- Two of these together form a ring under the hatch cover of an outdoor tracked carrier. The ring finds the cover's place and keeps its edge down on the seal.
- Cover: 3 mm mild steel, 930 × 354 mm. Without equipment on top, only four screws hold it, one at the middle of each side.
- Seal: foam under the cover's 24 mm rim, pushing up with about 0.8 N per mm.
- Opening below: 882 × 306 mm, its corners rounded to 6 mm radius. At the middle of its front edge a tab, 60 wide, reaches 14 mm inward. The cover must not go on back to front.
- The opening is cut in 8 mm plate, whose top face lies 4 mm under the cover; the ring must reach into it.
- 120 a year.

With four screws, the cover's corners are what leaks: they are far from any screw and the seal lifts them. A rib on edge cures that. A strip 2 mm thick and 30 deep has 2 × 30³ / 12 = 4,500 mm⁴, against 54 for the cover's own 24 mm rim.

I cut the strip from S235 and fold it once, into an L with legs of 862 and 298 mm. Two equal Ls, one turned by half a turn, close the ring, so there is one part to make and each needs a single bend. They are stitch-welded to the cover.

The ring is 862 × 300 outside, which leaves 3 mm to the opening and to the tab, and 1.8 mm at the one rear corner where a long leg ends square in the opening's radius. It sits 7 mm behind the cover's middle because of the tab. Turned round and in line with the opening, it lands on the tab. But the ring is the same both ways round, so a turned cover does drop in if it is pushed 11 mm back. It then lies 11 to 17 mm out of place, its screws miss their holes, and it can't be fastened.

The model, in build123d:

```python
"""Hatch lip. Half of the lip that centres the hatch cover, and keeps its corners down on the gasket between the four screws."""

from build123d import *

THIN = 2
BEND_R = 3
FIT_UP = 0.1
RIM_W = 24
HATCH_L = 930
HATCH_W = 354
LIP_H, LIP_PLAY = 30, 3  # under the hatch cover, inside its frame
HATCH_TAB = (14, 60)  # at the frame's front: turned round, the cover's lip lands on it, or drops in at least 11 mm too far back
LIP_X, LIP_Y = (HATCH_L - HATCH_TAB[0]) / 2 - RIM_W - LIP_PLAY, HATCH_W / 2 - RIM_W - LIP_PLAY


def strip(points, t):
    """The section of a sheet that is bent along a line of points; the sheet lies left of the line."""
    p = [Vector(*q) for q in points]
    n = [Vector(0, 0, 1).cross(b - a).normalized() for a, b in zip(p, p[1:])]
    q = [c + (a + b) * t / (1 + a.dot(b)) for c, a, b in zip(p, n[:1] + n, n + n[-1:])]
    face = Face(Wire.make_polygon(p + q[::-1]))
    for k in range(1, len(p) - 1):
        inner, outer = (q[k], p[k]) if n[k - 1].cross(n[k]).Z > 0 else (p[k], q[k])
        for at, r in ((inner, BEND_R), (outer, BEND_R + t)):
            face = face.fillet_2d(r, [face.vertices().sort_by_distance(at)[0]])
    return face


with BuildPart() as lip:
    extrude(strip([(-LIP_X, -LIP_Y), (LIP_X, -LIP_Y), (LIP_X, LIP_Y - THIN - FIT_UP)], THIN), LIP_H, dir=(0, 0, -1))

result = lip.part
```
